- Fixed axle of a free-running front wheel, held between two fork legs. Four are made a year.
- Datum: the wheel's middle, x along the axle.
- Two sealed 6204 bearings, 20 × 47 × 14 mm, sit in the wheel's hub with their outer faces at x = ±45 mm.
- Sleeves 26 mm long, with 20.5 mm bore and 26 mm outside diameter, fill the space from the bearings to the legs.
- The legs' inner faces are at x = ±71 mm. They are 8 mm thick, with a 10.5 mm hole on the axis.
- Load: 1,000 N on the wheel, three times that over bumps; or 1,000 N with 690 N sideways at the floor, 165 mm below the axis.
- Wet soil and splashes. The wheel must come out by undoing the legs' fixings only.

The axle has to locate the bearings and let the legs clamp everything. A 26 mm collar between x = ±31 mm sets the inner rings apart, and 19.98 mm seats run from there to both ends, so bearings and sleeves slide on by hand.

Each end has an M10 thread, 22 mm deep, for a bolt through the leg. The axle is 141.6 mm long, 0.2 mm short of the leg at each end. The bolt therefore squeezes leg, sleeve, bearing and collar together and doesn't bottom on the axle.

Each bearing passes 500 N at 33 mm from the leg: 16.5 N m, or 21 MPa on 20 mm, and 63 MPa over bumps. A sideways slide gives less, about 55 MPa. C45 bar, turned and zinc-plated, carries that easily.

The part in FreeCAD (millimetres):

```python
"""Front axle. Origin in the wheel's middle; z runs along the axle and is the brief's x."""

import FreeCAD as App
import Part
from FreeCAD import Vector

SLIP = 0.02  # comes off a shaft that slides into its bearings and hubs
FORK_INSIDE = 142
WHEEL_BEARING = (20, 47, 14, 28.6)
WHEEL_HUB_HALF, AXLE_SPACER_D = 45, 26


def turn(*corners):
    """Revolves a profile of (radius, height) corners."""
    points = [Vector(r, 0, z) for r, z in corners]
    profile = Part.Face(Part.makePolygon(points + points[:1]))
    solid = profile.revolve(Vector(0, 0, 0), Vector(0, 0, 1), 360)
    if solid.Volume < 0:
        solid.reverse()
    return solid


AXLE_TAP, AXLE_DRILL = 22, 28  # depth of thread and of drill in the front axle's ends

seat, collar, shoulder, end = (WHEEL_BEARING[0] - SLIP) / 2, AXLE_SPACER_D / 2, WHEEL_HUB_HALF - WHEEL_BEARING[2], FORK_INSIDE / 2 - 0.2
half = [(collar, shoulder - 0.5), (collar - 0.5, shoulder), (seat, shoulder), (seat, end - 1), (seat - 1, end), (5, end),
        (5, end - AXLE_TAP), (4.25, end - AXLE_TAP), (4.25, end - AXLE_DRILL), (0, end - AXLE_DRILL - 2.5)]

result = turn(*half, *((r, -z) for r, z in reversed(half)))
Part.show(result)
```
